A safety scanner looks out of an open window in a robot's column, and the space behind that window must be closed so that hands and dust stay out of the electrics; 400 are needed a year, with no money for a mould. From the scanner's axis and the top of its body, the window reaches from −134 to +31 mm sideways and from −15 to +53 mm in height, in a flat skin. The body is 50 mm wide, reaches 50 mm back from the skin and ends at height 0; its 42 mm head, centred 27 mm behind the skin, rises 39 mm above it and must see out freely. An M3 screw passes the skin at −54 mm, 48 mm down, and a lamp begins 61 mm up. Frame posts stand beyond −127.7 and +33.7 mm sideways, from 26 mm behind the skin inward, and folded sheet edges lie on the skin's back beyond −135 and +41 mm.

The scanner needs free air in front, so I close the space behind it with an open-fronted box rather than glaze the window. It is printed in green resin, since its slot, tab and slanted corner then cost nothing extra and no mould is needed.

The box is 167.5 mm wide, 55 mm deep and 77 mm high, with 2 mm walls. Floor and roof lie beyond the window's lower and upper edges, and the roof stays 4 mm under the lamp. Behind the scanner's head about 5 mm remain free. The slanted corner passes one frame post by over 1 mm, and the straight side passes the other by 0.7 mm.

The body stands up through the floor, so the floor has a slot 51 mm wide, open toward the skin. The box can therefore be pushed on from inside with the scanner already in place. A tab 20 mm wide hangs from the floor against the skin and takes the M3 screw; glue along the front edges seals the box to the skin. At the −134 mm side the wall laps the skin by only 0.5 mm, as a sheet edge begins at −135 mm. That is too little to seal by itself, so I also fill the corner between the wall's end and the window's edge with glue. The glue doesn't reach the 0.5 mm gap between the slot and the scanner's body, through which dust would get in. I close this gap from below with a bead of soft sealant, once the box is on and before the skin goes onto the robot. To change the scanner, the bead is cut and the scanner drawn out downward through the slot.

The part in build123d (millimetres):

```python
"""Column pane. Closes the column behind the scanner, which looks out of the open window through free air: its field is set to 75 degrees one way and 45 the other.
The axes are the robot's: the scanner's axis stands at x = 47, the top of its body at z = 967, and the skin's inner face at y = -318.48, with the box toward +y."""

import math
from build123d import *

SKIN = 1.52
CLEAR = {2.5: 2.9, 3: 3.4, 4: 4.5, 5: 5.5, 6: 6.6, 8: 9, 10: 11}
X, Y, Z = Vector(1, 0, 0), Vector(0, 1, 0), Vector(0, 0, 1)
HIGH = (Align.CENTER, Align.CENTER, Align.MAX)
CUT = Mode.SUBTRACT
HALF_W = 320
IN_Y = HALF_W - SKIN
SIDE_SCANNER_AT = (47, 944)
PANE_PLAN, PANE_Z, PANE_T, SIDE_SCANNER_BODY = [(-87.5, 0), (80, 0), (80, 55), (-60, 55), (-87.5, 14)], (947, 1024), 2, (50, 46, 50)  # the recess behind that window


def frame(origin=(0, 0, 0), z=Z, x=None):
    """A place whose z axis points along z."""
    return Location(Plane(origin, x_dir=x or (Y if abs(Vector(z).X) > 0.9 else X), z_dir=z))


def level(z):
    return Pos(0, 0, z)


def front(y):
    """An upright face that looks toward -y; on it, x and z are the coordinates."""
    return frame((0, y, 0), -Y, X)


def lifted(places, by):
    return [place * Pos(0, 0, by) for place in places]


def outline(points):
    """A face through (x, y) points. A third number rounds that corner, or chamfers it if negative."""
    spots, edges, ends = [Vector(*p[:2]) for p in points], [], []
    for k, (point, spot) in enumerate(zip(points, spots)):
        size = point[2] if len(point) > 2 else 0
        back, ahead = (spots[k - 1] - spot).normalized(), (spots[(k + 1) % len(spots)] - spot).normalized()
        half = math.radians(back.get_angle(ahead)) / 2
        reach = size / math.tan(half) if size > 0 else -size
        a, b = spot + back * reach, spot + ahead * reach
        if size > 0:
            edges.append(Edge.make_three_point_arc(a, spot + (back + ahead).normalized() * size * (1 / math.sin(half) - 1), b))
        elif size < 0:
            edges.append(Edge.make_line(a, b))
        ends.append((a, b))
    edges += [Edge.make_line(b, a) for (_, b), (a, _) in zip(ends, ends[1:] + ends[:1]) if (a - b).length > 1e-6]
    return Face(Wire(edges))


def oblong(x0, x1, y0, y1, r=0):
    return [(x0, y0, r), (x1, y0, r), (x1, y1, r), (x0, y1, r)]


def centred(w, h, r=0, at=(0, 0)):
    return oblong(at[0] - w / 2, at[0] + w / 2, at[1] - h / 2, at[1] + h / 2, r)


def slab(points, t, face=Location(), mode=Mode.ADD):
    """Extrudes an outline from a face, by t along its z."""
    extrude(face * outline(points), amount=t, dir=Plane(face).z_dir, mode=mode)


def fold(path, t, radius):
    """The section of a folded sheet: it lies left of the path, with that inside radius at each corner."""
    spots = [Vector(*p) for p in path]
    ways = [(b - a).normalized() for a, b in zip(spots, spots[1:])]
    near, far = [], []
    for spot, a, b in zip(spots, ways[:1] + ways, ways + ways[-1:]):
        turn, other = a.cross(b).Z, spot + Z.cross(a + b) * (t / (1 + a.dot(b)))
        sizes = (0, 0) if abs(turn) < 1e-9 else (radius + t, radius) if turn > 0 else (radius, radius + t)
        near.append((spot.X, spot.Y, sizes[0]))
        far.append((other.X, other.Y, sizes[1]))
    return near + far[::-1]


def holes(places, d, depth, above=0):
    with Locations(*lifted(places, above)):
        Cylinder(d / 2, depth + above, align=HIGH, mode=CUT)


SIDE_FACE = front(-HALF_W)
PANE_SCREW_AT = (-7, 919)
PANE_SCREW = SIDE_FACE * Pos(*PANE_SCREW_AT)

(z0, z1), (x, z), (w, _, depth) = PANE_Z, PANE_SCREW_AT, SIDE_SCANNER_BODY
path = [(u, v - IN_Y) for u, v in PANE_PLAN[1:] + PANE_PLAN[:1]]
with BuildPart() as pane:
    slab(fold(path, PANE_T, 1), z1 - z0, level(z0))
    for height in (z0, z1 - PANE_T):
        slab([(u, v, (PANE_T + 1) * (v > -IN_Y)) for u, v in path], PANE_T, level(height))
    slab(centred(w + 1, 2 * depth + 1, 0, (SIDE_SCANNER_AT[0], -IN_Y)), PANE_T, level(z0), CUT)  # 0.5 clear of the scanner's body; soft sealant closes the gap from below
    slab([(x - 10, z - 8, 4), (x + 10, z - 8, 4), (x + 10, z0), (x - 10, z0)], -PANE_T, SIDE_FACE * level(-SKIN))
    holes([PANE_SCREW * level(-SKIN)], CLEAR[3], PANE_T)

result = pane.part
```
